- Joins a suspension ball joint to the upright steel web of a wheel carrier. Datum: the ball's centre, with the stud's axis as z.
- Web: 15.9 mm steel plate; its near face is 36 mm outboard of the stud's axis, and can be welded to.
- Stud: 1:8 taper, 18 mm across at z = 24, narrowing for 14.9 mm; then an M14 thread. The nut must draw the taper tight.
- A driveshaft joint, 37 mm in radius, turns about a line at z = 107.5. Ear, nut and stud end must stay clear of it.
- Loads at the ball: 5.5 kN along z in a bump, or 7.9 kN toward or away from the web when the tyre is struck sideways.
- Mud and water.
- 480 a year.

The stud sets the thickness. Its taper runs for 14.9 mm, so plate of 15.88 mm stands 1 mm past it, and the nut bears on the plate before it runs out of thread. The ear ends at z = 39.9, well short of the driveshaft joint.

Seen from above it is a blunt wedge: 52 mm wide at the weld, narrowing to 22 at the tip, 21 mm past the stud's axis. The bump bends the root with 5.5 kN × 36 mm = 198 N m, or 91 MPa. The side blow acts 32 mm from the plate's middle and gives 253 N m; just past the seat, where the ear is 47 mm wide, that is 128 MPa. S355 bears both together.

The outline is plasma-cut, which suits thick plate and needs no tooling. The hole is drilled, but the 1:8 seat is milled only after the ear is welded on, because welding heat would pull a finished seat out of line.

The part in CadQuery (millimetres):

```python
"""Knuckle ear. Its z = 0 is the face toward the ball, 24 mm from the ball's centre; x points from the stud's axis to the web."""

import cadquery as cq

T_KNUCKLE = 15.88
KINGPIN_X = 535
TAPER_D = 18
TAPER = 1 / 8
WEB_X = 571


def taper_seat():
    """The 1:8 seat of a ball stud, through the plate from z = 0."""
    return (
        cq.Workplane("XZ")
        .polyline([(0, 0), (TAPER_D / 2, 0), ((TAPER_D - TAPER * T_KNUCKLE) / 2, T_KNUCKLE), (0, T_KNUCKLE)])
        .close()
        .revolve(360, (0, 0, 0), (0, 1, 0))
    )


half = [(WEB_X - KINGPIN_X, 26), (-7, 22), (-21, 11)]
ear = (
    cq.Workplane("XY")
    .polyline(half + [(x, -y) for x, y in half[::-1]])
    .close()
    .extrude(T_KNUCKLE)
    .cut(taper_seat())
)

result = ear
```
